Under the cover of an oil-filled transformer, an insulator separates a live brass block from the earthed steel and passes a 20 kN clamp force between them. Take its lower face as datum. Below it lie a 2 mm gasket, 94 mm outside and 70.5 mm bore, and the block, whose 54 mm square key with 8 mm corner radii reaches 6 mm up into the insulator. The key stands at 45° to two strips under the cover, 112 mm apart, which must stop the insulator from turning. A 42 mm stem runs through the middle. The upper face, at 36 mm, meets a 2 mm gasket under the cover. Through the cover's 70 mm hole comes another porcelain's spigot, up to 69 mm across, which can reach down to 18 mm above the datum. Yearly need: 6,000.

The clamp force should go straight up through a thick wall, so the body is 104 mm across round a 73 mm recess: 20 kN then makes about 5 MPa of compression, which porcelain carries easily. The recess is 21 mm deep, 3 mm more than the spigot needs, and clears a spigot of 69 mm even if it fires 3% small.

At the top a 125 mm flange has flats 108 mm apart, which fit the strips with the same scatter. Underneath, a 56 mm square pocket, 8 mm deep, takes the key with 2 mm of play and lets the block turn only about 3°. The bore is 45 mm.

Nothing is undercut along the axis, so it can be pressed, glazed and fired, with 1.5° of draft and rounded edges. Both seats are ground flat after firing.

The part in build123d (millimetres):

```python
"""Lower porcelain. stock: what is ground off each seat after firing."""

from math import radians, tan
from build123d import *

DRAFT = 1.5
SLOPE = tan(radians(DRAFT))
KEY_W, KEY_R, KEY_H, KEY_TURN = 54, 8, 8, 45  # the block's square key, turned 45 degrees to the flange's flats
BODY_D = 104
PORCELAIN_BORE, FIRED_PLAY, KEY_PLAY, FIRED_R = 45, 3, 2, 1.5
LOWER_H, LOWER_R, FLANGE_D, FLANGE_FLATS, FLANGE_H, FLANGE_ROOT = 36, 4, 125, 108, 9, 12
TANK_HOLE = 70
RECESS_H = 21
RECESS_D = TANK_HOLE + FIRED_PLAY


def turned(*corners):
    """A body of revolution about z, from corners (r, z) or (r, z, radius)."""
    with BuildPart() as body:
        with BuildSketch(Plane.XZ) as section:
            Polygon(*[corner[:2] for corner in corners], align=None)
            for r, z, radius in (corner for corner in corners if len(corner) == 3):
                fillet(section.vertices().sort_by_distance((r, z, 0))[0], radius)
        revolve(axis=Axis.Z)
    return body.part


stock = 0

r, flange, bore = BODY_D / 2, FLANGE_D / 2, PORCELAIN_BORE / 2
floor, root, top = LOWER_H - RECESS_H, LOWER_H - FLANGE_ROOT, LOWER_H + stock
with BuildPart() as pocket:  # for the block's key
    with BuildSketch(Plane.XY.offset(KEY_H)):
        RectangleRounded(KEY_W + KEY_PLAY, KEY_W + KEY_PLAY, KEY_R, rotation=KEY_TURN)
    extrude(amount=-2 * KEY_H, taper=-DRAFT)
with BuildPart() as porcelain:
    with BuildSketch(Plane.XY.offset(-stock)):
        Circle(flange)
        Rectangle(2 * FLANGE_D, FLANGE_FLATS, mode=Mode.INTERSECT)  # the key sets them square to the block
        fillet(vertices(), 2 * LOWER_R)
    extrude(amount=top + stock)
    fillet(porcelain.edges().group_by(Axis.Z)[-1], FIRED_R)
    add(turned((bore, -stock), (r - root * SLOPE, -stock, LOWER_R), (r, root, FIRED_R),
               (flange, LOWER_H - FLANGE_H, 2), (flange + 2, top), (RECESS_D / 2 + RECESS_H * SLOPE, top, FIRED_R),
               (RECESS_D / 2, floor, FIRED_R), (bore + floor * SLOPE, floor, FIRED_R)), mode=Mode.INTERSECT)
    add(pocket.part, mode=Mode.SUBTRACT)
    levels = porcelain.faces().filter_by(Plane.XY).sort_by(Axis.Z)
    fillet(levels[0].inner_wires()[0].edges() + levels[1].edges(), FIRED_R)

result = porcelain.part
```
